- Car-side half of a toy's mecanum wheel; a second plate closes it from outside.
- Datum: the wheel's middle plane and axis; heights run toward the car.
- Ten rollers, 13.2 mm across and 26.4 long, centred at radius 30.9, lean 45° like a right-hand thread. Each turns on a 2 mm pin, 32 long. This plate holds one end of each pin, and must hold the rollers upright while the other plate goes on.
- The other plate meets it at height 0, with five 4.4 mm spigots, 0.8 high, and 2.2 mm screws at radius 17.2.
- Drive shaft: hexagon, 6.2 across flats at height 10, 5.9 at its end at -4. A 2.6 mm screw from outside enters its end and clamps a cap at height -6.
- A fixed boss faces the hub at height 9.8.
- A lamp on the car's side, 11.5 mm off the axis, must light the wheel.
- Loads: 55 N on one roller; 0.029 N m. 400,000 a year.

Light has to pass and lugs have to take knocks, so the plate is moulded in smoked polycarbonate.

Ten lugs, 5.4 mm wide and 4 mm thick, stand 0.3 mm off the roller ends. Their pin pockets open along the axle, so the mould draws straight although the pins lean 45°. The pockets are 1.92 mm wide and pinch the 2 mm pins, which keeps the rollers standing during assembly. Each pin sits 2.5 mm deep, with 0.3 mm behind it and a closed end.

The hub is 9.8 mm across, with a hexagon tapering from 6.4 to 6.1 mm. Its 2 mm floor is clamped between shaft and cap, so one screw holds the wheel. It ends at 9.5 mm, 0.3 short of the fixed boss.

A 2.2 mm web joins hub and rim. Five shallow recesses take the spigots; since there are ten lugs, the pockets line up whichever way the plates meet.

The model, in CadQuery:

```python
"""Inner plate right."""

import math
import cadquery as cq

WHEEL_R = 37.5
DRAFT = 1
RIB_DRAFT = 0.6
SCAR = 0.6  # the room left over a gate scar
CORNER_R = 0.8
CLEAR_D = 2.5
HEAD_ROOM_D = 4.8
BOSS_D = 4.6
HUB_SCREW_D = 2.6
PIN_SEAT_D = 2.1
PIN_END_PLAY = 0.3  # at each end of a pin, which is cut to within 0.2
LEAD_IN = 0.3
ROLLERS, ROLLER_ANGLE = 10, 45
ROLLER_D = 13.2
CORE_L = 26.4
ROLLER_PIN_L = 32
ROLLER_PITCH_R = WHEEL_R - ROLLER_D / 2
TOOTH_W, TOOTH_T, ROLLER_PLAY = 5.4, 4, 0.3  # the lugs that hold the pins
PIN_GRIP_D, POCKET_LEAD_IN = 1.92, 22  # the inner plate's pockets pinch the pins, so that the rollers stand while the outer plate goes on
DRUM_R, PLATE_H, PLATE_T = 23.3, 16.2, 1.6
RIM_R, RIM_H = 24.6, 14.4  # the star's inner edge slopes from this radius down to this height; the notches scallop it
STAR = [(31.6, 1.2), (30.6, 6.2), (29.4, 7.2), (30, 11), (30, 14), (28, 17.3)]  # a tenth of the plate's rim, round the first roller's lug
VALLEY_RUN, VALLEY_FALL, VALLEY_T, FACET_SLOPE = 10, 4, 2.2, 49  # the notch behind each lug falls outward; its wall, along the axle
BUTTON_D, BUTTON_H = 4.2, 0.35
PAD, PAD_H = [(25.8, -0.8), (29.8, -1.2), (29.2, 4.4), (25.5, 3.4)], 0.6  # the raised tab between two notches
WHEEL_SCREWS, WHEEL_SCREW_R, WHEEL_WEB, SPIGOT = ROLLERS // 2, 17.2, 2.2, 0.8  # however the spigots meet, the pockets meet too
HUB_D, HUB_H, HUB_FLOOR, HEX_AF = 9.8, (-9.5, 6), 2, 6


def sin(a):
    return math.sin(math.radians(a))


def cos(a):
    return math.cos(math.radians(a))


def tan(a):
    return math.tan(math.radians(a))


def prism(points, z0, z1, draft=0.0):
    """An outline at z0, drawn to z1; it narrows by the draft on the way."""
    turn = math.copysign(1, sum(a[0] * b[1] - a[1] * b[0] for a, b in zip(points, points[1:] + points[:1])))
    far, step = [], abs(z1 - z0) * tan(draft) * turn
    for a, b, c in zip(points[-1:] + points[:-1], points, points[1:] + points[:1]):
        u = cq.Vector(b[0] - a[0], b[1] - a[1], 0).normalized()
        v = cq.Vector(c[0] - b[0], c[1] - b[1], 0).normalized()
        k = step / (1 + u.dot(v))
        far.append(cq.Vector(b[0] - (u.y + v.y) * k, b[1] + (u.x + v.x) * k, z1))
    near = [cq.Vector(x, y, z0) for x, y in points]
    sides = [[near[k - 1], near[k], far[k], far[k - 1]] for k in range(len(points))]
    return hull_of([near, far, *sides])


def hull_of(facets):
    """The solid that flat facets enclose."""
    faces = [cq.Face.makeFromWires(cq.Wire.makePolygon(corners, close=True)) for corners in facets]
    return cq.Workplane(obj=cq.Solid.makeSolid(cq.Shell.makeShell(faces)))


def post(d, z0, z1):
    """A round core pin of diameter d on the wheel's axis."""
    return cq.Workplane("XY", origin=(0, 0, z0)).circle(d / 2).extrude(z1 - z0)


def turned(profile, x=0.0, y=0.0):
    """A profile of (radius, z), revolved about an upright axis."""
    return cq.Workplane("XZ").polyline(profile).close().revolve(360, (0, 0, 0), (0, 1, 0)).translate((x, y, 0))


def bore(x, y, d, mouth, floor):
    """A cored hole of diameter d, with a lead-in at its mouth."""
    step, r = math.copysign(LEAD_IN, floor - mouth), d / 2
    return turned([(0, mouth), (r + LEAD_IN, mouth), (r, mouth + step), (r, floor), (0, floor)], x, y)


def across(points, y0, y1):
    """An outline of (x, z), drawn along y."""
    return cq.Workplane("XZ", origin=(0, y0, 0)).polyline(points).close().extrude(y0 - y1)


def roller_plane():
    """The first roller's middle and axis, in the wheel."""
    return cq.Plane(origin=(ROLLER_PITCH_R, 0, 0), xDir=(1, 0, 0), normal=(0, sin(ROLLER_ANGLE), cos(ROLLER_ANGLE)))


def round_about(body, count=ROLLERS):
    turns = [body.rotate((0, 0, 0), (0, 0, 1), 360 * k / count).val() for k in range(count)]
    return cq.Workplane(obj=cq.Compound.makeCompound(turns))


TOOTH_FACE = CORE_L / 2 + ROLLER_PLAY


def valley():
    """The vee notch behind the first lug: one side is the lug's end, and the other a flat facet."""
    plane, top = roller_plane(), PLATE_H + PAD_H + 0.2
    foot = plane.toWorldCoords((0, TOOTH_W / 2, TOOTH_FACE + TOOTH_T))
    way = (foot - plane.toWorldCoords((-VALLEY_RUN, TOOTH_W / 2 - VALLEY_FALL / cos(ROLLER_ANGLE), TOOTH_FACE + TOOTH_T))) * (1 / VALLEY_FALL)
    apex, deep, aside = foot - way * (top - foot.z), foot + way * VALLEY_FALL, cq.Vector(-way.y, way.x, 0).normalized()
    lug = cq.Vector(deep.x, apex.y, top)
    facet = cq.Vector(deep.x, deep.y, top) + aside * ((top - deep.z) / tan(FACET_SLOPE))
    return hull_of([[apex, lug, facet], [apex, lug, deep], [apex, deep, facet], [lug, deep, facet]])


def crown(seat_d):
    """The star with ten lugs that both wheel plates carry on their drum; each lug has a pocket, open along the axle, for a pin's end."""
    plane, half, under = roller_plane(), TOOTH_W / 2, PLATE_H - PLATE_T
    star = [(x * cos(a) - y * sin(a), x * sin(a) + y * cos(a)) for a in range(0, 360, 360 // ROLLERS) for x, y in STAR]
    front, back = plane.toWorldCoords((0, -half, TOOTH_FACE)), plane.toWorldCoords((0, half, TOOTH_FACE + TOOTH_T))

    # all between the lug and the star, and the wall under the notch
    root = (
        cq.Workplane("YZ", origin=(ROLLER_PITCH_R, 0, 0))
        .polyline([
            (front.y, front.z),
            (back.y, back.z),
            (back.y + (PLATE_H - back.z) * tan(DRAFT), PLATE_H),
            (front.y - (PLATE_H - front.z) * tan(DRAFT), PLATE_H),
        ])
        .close()
        .extrude(-12)
        .union(valley().translate((0, 0, -VALLEY_T)))
        .intersect(prism(star, 0, PLATE_H))
    )

    x = STAR[2][0] - 1.2
    core = prism(
        [(DRUM_R + 0.9, front.y + 1.4), (x, front.y + 1.4), (x, back.y - 1.9), (DRUM_R - 0.9, back.y - 1.9)], under, 0, -DRAFT
    ).cut(valley().translate((0, 0, 0.2 - VALLEY_T)))
    tooth = (
        cq.Workplane(plane)
        .workplane(offset=TOOTH_FACE)
        .moveTo(-12, -half)
        .lineTo(0, -half)
        .threePointArc((half, 0), (0, half))
        .lineTo(-12, half)
        .close()
        .extrude(TOOTH_T)
        .union(root)
        .cut(core)  # cored out
    )

    r, end = seat_d / 2, ROLLER_PIN_L / 2 + PIN_END_PLAY
    seat = r - PIN_SEAT_D / 2
    knee, flare = plane.toWorldCoords((0, 0.6, TOOTH_FACE)).z, r + 2 * tan(POCKET_LEAD_IN)
    pocket = (
        cq.Workplane(plane)
        .workplane(offset=TOOTH_FACE - 2)
        .moveTo(-r, seat + 5)
        .lineTo(-r, seat)
        .threePointArc((0, seat - r), (r, seat))
        .lineTo(r, seat + 5)
        .close()
        .extrude(end - TOOTH_FACE + 2)
        .union(across([(ROLLER_PITCH_R - r, knee), (ROLLER_PITCH_R + r, knee), (ROLLER_PITCH_R + flare, knee - 2), (ROLLER_PITCH_R - flare, knee - 2)], front.y, back.y))
        .intersect(cq.Workplane("XY").box(40, plane.toWorldCoords((0, PIN_SEAT_D / 2, end)).y, 20, centered=False))
    )

    return (
        prism(star, under, PLATE_H)
        .union(round_about(tooth))
        .union(round_about(prism(PAD, PLATE_H, PLATE_H + PAD_H, 35)))
        .cut(round_about(pocket))
        .cut(turned([(0, 0), (DRUM_R - 0.3, 0), (DRUM_R - 0.3, RIM_H - 2), (RIM_R + 0.4, PLATE_H), (0, PLATE_H)]))
    )


def buttons():
    """The round head that each lug shows on its end."""
    plane = roller_plane()
    head = cq.Solid.makeCone(
        BUTTON_D / 2, BUTTON_D / 2 - BUTTON_H * tan(50), BUTTON_H, plane.toWorldCoords((0, 0, TOOTH_FACE + TOOTH_T)), plane.zDir
    )
    return round_about(cq.Workplane(obj=head))


FLARE = [(DRUM_R, PLATE_H - 6.2), (RIM_R + 0.7, PLATE_H - PLATE_T), (RIM_R + 0.7, PLATE_H), (RIM_R, PLATE_H)]  # where the drum meets the star
WHEEL_SCREW_SPOTS = [(WHEEL_SCREW_R * cos(360 * k / WHEEL_SCREWS), WHEEL_SCREW_R * sin(360 * k / WHEEL_SCREWS)) for k in range(WHEEL_SCREWS)]


def hexagon(af, z0, z1, draft=0.0):
    return prism([(af / 2 / cos(30) * cos(a), af / 2 / cos(30) * sin(a)) for a in range(0, 360, 60)], z0, z1, draft)


def make_inner_plate_right():
    """Drawn from the wheel's middle plane, with z toward the car."""
    mouth, top = -HUB_H[0], -HUB_H[1]
    roots = (HUB_D / 2, 0), (DRUM_R - 1.9, WHEEL_WEB), (HUB_D / 2 + 0.2, WHEEL_WEB)  # where the web meets hub and drum
    plate = turned([
        (0, top), (HUB_D / 2 - 0.15, top), roots[0], (DRUM_R - 0.2, 0), *FLARE,
        (DRUM_R - 0.9, RIM_H), *roots[1:], (HUB_D / 2, mouth), (0, mouth),
    ])
    plate = (
        plate.edges("%CIRCLE")
        .filter(lambda e: any(abs(e.radius() - r) < 0.01 and abs(e.Center().z - z) < 0.01 for r, z in roots))
        .fillet(CORNER_R)
    )
    plate = plate.union(crown(PIN_GRIP_D)).cut(round_about(valley())).union(buttons())

    r = HEX_AF / 2 + 0.1
    plate = (
        plate.cut(hexagon(HEX_AF + 0.1, top + HUB_FLOOR, mouth, -RIB_DRAFT))
        .cut(turned([(0, mouth - 0.8), (r, mouth - 0.8), (r + 0.8 * tan(40), mouth), (0, mouth)]))
        .cut(post(HEAD_ROOM_D, top + HUB_FLOOR - SCAR, top + HUB_FLOOR))  # room for the shaft's gate scar
        .cut(post(HUB_SCREW_D + 0.3, -mouth, mouth))
        .cut(cq.Workplane("XY", origin=(0, 0, -WHEEL_WEB)).pushPoints(WHEEL_SCREW_SPOTS).circle(CLEAR_D / 2).extrude(3 * WHEEL_WEB))
    )
    for x, y in WHEEL_SCREW_SPOTS:
        plate = plate.cut(bore(x, y, BOSS_D - 0.05, 0, SPIGOT))
    return plate


result = make_inner_plate_right()
```
